On each arm of a quadcopter a flat motor plate is clamped to a round carbon tube in two places. We need the upper half of that clamp, between plate and tube.

- Tube: 16 mm outside, 14 mm inside, easily crushed at a point.
- Plate: flat, parallel to the tube, with two 3.4 mm holes, 11 mm to each side of the tube's axis. M3 screws come down through them into the lower half.
- Lower half: ends 0.25 mm below the tube's axis. The two halves must never close on each other.
- Motor screw heads 1.65 mm high lie between plate and tube, so keep at least 2 mm there.
- Room: 30 mm across the tube, 8 mm along it.
- Load: 7 N sideways from motor torque, besides the screws' grip.
- Outdoors; 4,000 a year.

The saddle has to spread the grip over a thin tube and give the plate a flat seat. I mill it from 6061-T6 as one constant profile, 5.5 mm along the tube, then drill it.

The bore is a 16 mm arc that fits the tube's upper half, so there is no point load. The top face lies 10.5 mm above the axis. That leaves 2.5 mm over the tube, and the 1.65 mm screw heads clear it by 0.85 mm.

The lower faces stop 0.25 mm above the axis. With the other half this keeps a 0.5 mm slit, so the screws pull on the tube and not on metal against metal.

The body is 28 mm wide. The 3.2 mm screw holes, 22 mm apart, then have 1.4 mm of wall outside them and the same toward the bore at its widest.

CAD program (CadQuery, mm):

```python
"""Clamp saddle."""

import cadquery as cq

TUBE_D = 16
CLAMP_W = 5.5
CLAMP_SPAN = 28
CLAMP_PITCH = 22
CLAMP_H = 10.5
CLAMP_SLIT = 0.5
CLAMP_HOLE = 3.2
SIDES = (1, -1)

tube = cq.Workplane("YZ").circle(TUBE_D / 2).extrude(CLAMP_W, both=True)

saddle = (
    cq.Workplane("XY", origin=(0, 0, CLAMP_SLIT / 2))
    .box(CLAMP_W, CLAMP_SPAN, CLAMP_H - CLAMP_SLIT / 2, centered=(True, True, False))
    .edges("|X")
    .fillet(0.5)
    .cut(tube)
    .faces(">Z")
    .workplane(origin=(0, 0, CLAMP_H))
    .pushPoints([(0, side * CLAMP_PITCH / 2) for side in SIDES])
    .hole(CLAMP_HOLE)
)

result = saddle
```
